The rover's arm pushes a tube into sand and loose soil, and brings back a core. Please design that tube.

Datum: the end face of the actuator's 12 mm rod, with z toward the soil. The rod ends in an M8 stud, 12 mm long. The tube slides in a plastic guide of 22.3 mm bore, with a wiper for a 22 mm tube. With the rod drawn in, the guide covers z = 129 to 161; the stroke is 120 mm. The boom's two rails, 28 mm apart and 30 mm high, run along both sides of the tube up to the boom's end. The boom ends at z = 164, and the parked tube shouldn't stand more than 5 mm beyond it.

A bought plastic catcher keeps the soil in. Its ring is 19.8 mm outside, 19 mm inside and 5 mm long, with fingers pointing up the tube.

The push is 150 N, 200 N at most. The team takes the tube off by hand tool and empties it after each trip. One a year.

Guide and catcher set the diameters: 22 mm outside and 19 mm inside. The tube is 164 mm long, with the 19 mm bore 90 mm deep. I turn it from C45, which can be hardened if sand wears the edge too fast; blackening limits rust.

The last 6 mm taper on the outside to a 0.25 mm rim, so the soil is pushed outward and the core stays whole. A recess 7 mm behind the edge takes the catcher's ring. The wall there is still 1.1 mm, and 200 N gives only 3 MPa.

The M8 thread continues as a 6.8 mm hole into the bore. With the tube unscrewed, sand pours out there. A firm core has to leave by the mouth, where the catcher's fingers close against it: the team first hooks the catcher out of its recess, then pushes the core out with a 6 mm rod. While the stud blocks it, a 1 mm side hole lets air escape. The tube has no spanner flats. They would have to lie behind the guide, which comes to z = 9 at full stroke. There they would never leave the boom, and the rails would leave only 4.5 mm beside each of two flats 19 mm across; the head of a 19 mm spanner is about 40 mm wide and doesn't go in. To take the tube off, the team runs it out fully, switches the drives off and turns it with a strap wrench on the 120 mm that stand beyond the boom.

The part in CadQuery (millimetres):

```python
"""Soil corer."""

import cadquery as cq

EDGE = 0.5  # lead-in on turned edges

BOOM_L = 440
CORER_AT, CORER_D, CORER_BORE, CORER_DEPTH, CORER_BEVEL, CORER_LAND = 276, 22, 19, 90, 6, 0.25
CORER_L, CORER_THREAD, CORER_WAY, CORER_VENT = BOOM_L - CORER_AT, 15, 6.8, 1
CATCHER_D = 19.8
CATCHER_RING = 5
VENT_AT, CATCHER_AT = CORER_L - CORER_DEPTH + 2, CORER_L - CORER_BEVEL - 1
CORER_OUT = [
    (CORER_D - 2 * EDGE, 0),
    (CORER_D, EDGE),
    (CORER_D, CORER_L - CORER_BEVEL),
    (CORER_BORE + 2 * CORER_LAND, CORER_L),
]
BORE_END = CORER_L - CORER_DEPTH


def turned(outside):
    """A turned piece from its outline (diameter, z), revolved about z."""
    points = [(0, outside[0][1]), *[(d / 2, z) for d, z in outside], (0, outside[-1][1])]
    return cq.Workplane("XZ").polyline(points).close().revolve(360, (0, 0), (0, 1))


bore = turned([(0.2, BORE_END - 0.3 * CORER_BORE), (CORER_BORE, BORE_END), (CORER_BORE, CORER_L)])
catcher_groove = cq.Workplane("XY", origin=(0, 0, CATCHER_AT)).circle(CATCHER_D / 2).extrude(-CATCHER_RING)
vent = cq.Workplane("YZ", origin=(0, 0, VENT_AT)).circle(CORER_VENT / 2).extrude(CORER_D)

corer = (
    turned(CORER_OUT)
    .cut(bore)
    .faces("<Z")
    .workplane(origin=(0, 0, 0))
    .cboreHole(
        CORER_WAY,  # unscrewed, the tube pours sand out here, or, with the catcher out, takes a rod that pushes a core out
        8,  # M8
        CORER_THREAD,
    )
    .cut(catcher_groove)
    .cut(vent)  # lets the air out
)

result = corer
```
